- Joins a drone's arm tube to its fold-down hinge. 12,000 a year, outdoors.
- Datum: the tube's axis; x outward from the hinge, z up.
- Hinge pin: 4.95 mm, level, at x 0, z −17. The arm folds 90° down.
- Root: a hollow stub ending square at x 25, bore 28.4, with a slot underneath that widens from 16.1 at x −6.5 to 16.8 at x 25. A notch in the top of its end is 8 wide, 4 deep, with 10° sides.
- The slot's cheeks are squeezed with 770 N; folding should meet about 2.7 N m of friction.
- Folded stop: a face on the root, 6.5 inward of the pin, down to 17.5 below it.
- Lock nut: a sleeve that starts at x 15.5, passes over up to 36.9 mm, and pulls inward at x 30 with a shoulder of 32 mm bore.
- Tube: carbon, 30 outside, 28 inside, from x 30 to 466.
- Load: 60 N up or down at its end.
- An 8 mm lead runs through.

At the joint's face the load makes 60 × 0.44 = 26 N m. The shape combines flange, spigot and hinge tongue, and 12,000 a year pay for a mould, so it is injection moulded in PA6-GF30.

The flange is 36.5 mm across: it passes the nut's 36.9 mm, and leaves the 32 mm shoulder a 2.25 mm ledge. A tapered key on its face enters the notch without play and stops the arm from twisting.

The spigot is 50 mm long and 27.8 mm across, for a 0.1 mm glue line. Three grooves key the epoxy, and a 3 mm pin backs it up.

The tongue reaches back to the pin as an I-section with a 4 mm web. A raised ring on each side brings it to 16.2 mm, so the cheeks rub there, at a known 5 mm mean radius. A heel below it meets the folded stop. A shelf stiffens the spigot, and the lead passes above it.

The tongue's upper flange fans out only from x 23, by 1 mm a side, to 17.6 mm at the joint's face. A fan from x 20 to 20.6 mm would strike the end of the 16.8 mm slot after about 14° of fold, by up to 0.7 mm a side. What is wider than the slot here swings down outside the stub's end, so the arm folds freely.

CAD program (CadQuery, mm):

```python
"""Tube socket."""

from math import radians, sqrt, tan
import cadquery as cq

DRAFT, FINE_DRAFT = 1, 0.6
HINGE_DROP = 17
TONGUE_BORE = 5.15
BUTT = 25
TONGUE_HALF = 7.8
KNUCKLE_R = 6
BRAKE_T = 0.3
BRAKE_BORE = 8
HEEL = 6.5
HEEL_L = 13.5
HEEL_PAD = 4
NECK_LOW, NECK_HIGH, NECK_FLANGE, NECK_WEB, NECK_FAN = 16.3, 1, 4, 4, 1  # the tongue's I-section, down from the axis
SLOT_HALF = TONGUE_HALF + BRAKE_T
KEY_W, KEY_L, KEY_TAPER, KEY_Z = 8, 3.5, 10, (14, 17.7)  # clocks the locked arm
FLANGE_D, FLANGE_END, FUNNEL_D, SOCKET_BORE, SOCKET_FLOOR, SHELF_END = 36.5, 30, 27, 21.5, 3.8, 46
SPIGOT_L, GLUE_LINE, GLUE_KEYS, GLUE_KEY, TUBE_PIN, TUBE_PIN_X = 50, 0.1, (49, 60, 71), (4, 0.5), (3, 10), 39
SLEEVE_START = 15.5
ARM_D = 30
ARM_WALL = 1


def slope(degrees):
    return tan(radians(degrees))


def key(length, z):
    """The tapered key on a socket's flange between two heights; longer and higher, the notch that it seats in."""
    corners = [(BUTT, KEY_W / 2), (BUTT - length, KEY_W / 2 - length * slope(KEY_TAPER))]
    outline = [*corners, *[(x, -y) for x, y in reversed(corners)]]
    return cq.Workplane("XY", origin=(0, 0, z[0])).polyline(outline).close().extrude(z[1] - z[0])


SPIGOT_R, SPIGOT_END = ARM_D / 2 - ARM_WALL - GLUE_LINE, FLANGE_END + SPIGOT_L


def socket_moulding():
    """The tube is bonded over the spigot and pinned, the sleeve draws the flange onto the root, and the tongue reaches back to the hinge pin."""
    r, bore_r, (groove, depth) = FLANGE_D / 2, SOCKET_BORE / 2, GLUE_KEY
    top, heel, low, high = KNUCKLE_R - HINGE_DROP, -HINGE_DROP - HEEL, NECK_FLANGE - NECK_LOW, -NECK_HIGH - NECK_FLANGE
    grooves = [p for x in GLUE_KEYS for p in ((x - groove / 2, SPIGOT_R), (x - groove / 2 + depth, SPIGOT_R - depth), (x + groove / 2 - depth, SPIGOT_R - depth), (x + groove / 2, SPIGOT_R))]
    spigot = (
        cq.Workplane("XZ")
        .polyline([(BUTT, FUNNEL_D / 2), (BUTT, r), (FLANGE_END, r), (FLANGE_END, SPIGOT_R), *grooves, (SPIGOT_END - 2, SPIGOT_R), (SPIGOT_END, SPIGOT_R - 0.7),
                   (SPIGOT_END, bore_r + SPIGOT_L * slope(FINE_DRAFT)), (BUTT + SOCKET_FLOOR, bore_r)])
        .close()
        .revolve(360, (0, 0, 0), (1, 0, 0))
    )

    hinge = cq.Workplane("XZ", origin=(0, 0, -HINGE_DROP))
    tongue = (
        cq.Workplane("XZ")
        .polyline([(0, 0.1 - HINGE_DROP - KNUCKLE_R), (HEEL_L - HEEL_PAD, heel), (HEEL_L, heel), (SLEEVE_START - 0.7, -NECK_LOW), (BUTT, -NECK_LOW), (BUTT, -NECK_HIGH),
                   (HEEL_L - 3, -NECK_HIGH), (-3.5, top - 1.3)])
        .close()
        .extrude(TONGUE_HALF, both=True)
        .edges(cq.selectors.NearestToPointSelector((SLEEVE_START - 0.7, 0, -NECK_LOW)))
        .fillet(2)
        .union(hinge.circle(KNUCKLE_R).extrude(TONGUE_HALF, both=True))
    )

    panel = [(KNUCKLE_R + 0.5, heel + NECK_FLANGE), (HEEL_L - 3, heel + NECK_FLANGE), (HEEL_L, low), (BUTT, low), (BUTT, high), (HEEL_L - 2, high), (KNUCKLE_R / 2, top - 0.3),
             (KNUCKLE_R, top - 3.3), (KNUCKLE_R + 0.5, -HINGE_DROP)]
    panel_depth = TONGUE_HALF - NECK_WEB / 2
    pocket = (
        cq.Workplane("XZ")
        .workplane(offset=NECK_WEB / 2)
        .polyline(panel)
        .close()
        .offset2D(-panel_depth * slope(DRAFT), "intersection")
        .workplane(offset=panel_depth)
        .polyline(panel)
        .close()
        .loft(ruled=True)
    )
    body = spigot.union(tongue).cut(pocket).cut(pocket.mirror("XZ"))

    body = body.union(hinge.circle(KNUCKLE_R).circle(BRAKE_BORE / 2).extrude(SLOT_HALF, both=True))
    body = body.cut(hinge.circle(TONGUE_BORE / 2).extrude(TONGUE_HALF, both=True))

    # the upper flange fans out to the floor, late enough to clear the root's slot in the fold, and runs on as a shelf across the spigot; the lead passes above it
    fan = [(BUTT - 2 * NECK_FAN, TONGUE_HALF), (BUTT, TONGUE_HALF + NECK_FAN)]
    body = body.union(
        cq.Workplane("XY", origin=(0, 0, high))
        .polyline([*fan, *[(x, -y) for x, y in reversed(fan)]])
        .close()
        .extrude(NECK_FLANGE)
    )
    floor_r = FUNNEL_D / 2 + 1
    half_chord = sqrt(floor_r**2 - NECK_HIGH**2)
    body = body.union(
        cq.Workplane("YZ", origin=(BUTT, 0, 0))
        .moveTo(-half_chord, -NECK_HIGH)
        .threePointArc((0, -floor_r), (half_chord, -NECK_HIGH))
        .close()
        .extrude(SOCKET_FLOOR)
    )
    shelf = [(BUTT + 1, high + 0.1), (SHELF_END, high + 0.4), (SHELF_END, -NECK_HIGH - 0.4), (BUTT + 1, -NECK_HIGH - 0.1)]
    body = body.union(cq.Workplane("XZ").polyline(shelf).close().extrude(SPIGOT_R - 1.5, both=True))
    return body.union(key(KEY_L, KEY_Z))


tube_pin = cq.Workplane("XY", origin=(TUBE_PIN_X, 0, -ARM_D / 2)).circle(TUBE_PIN[0] / 2).extrude(TUBE_PIN[1] / 2)

result = socket_moulding().cut(tube_pin)
```
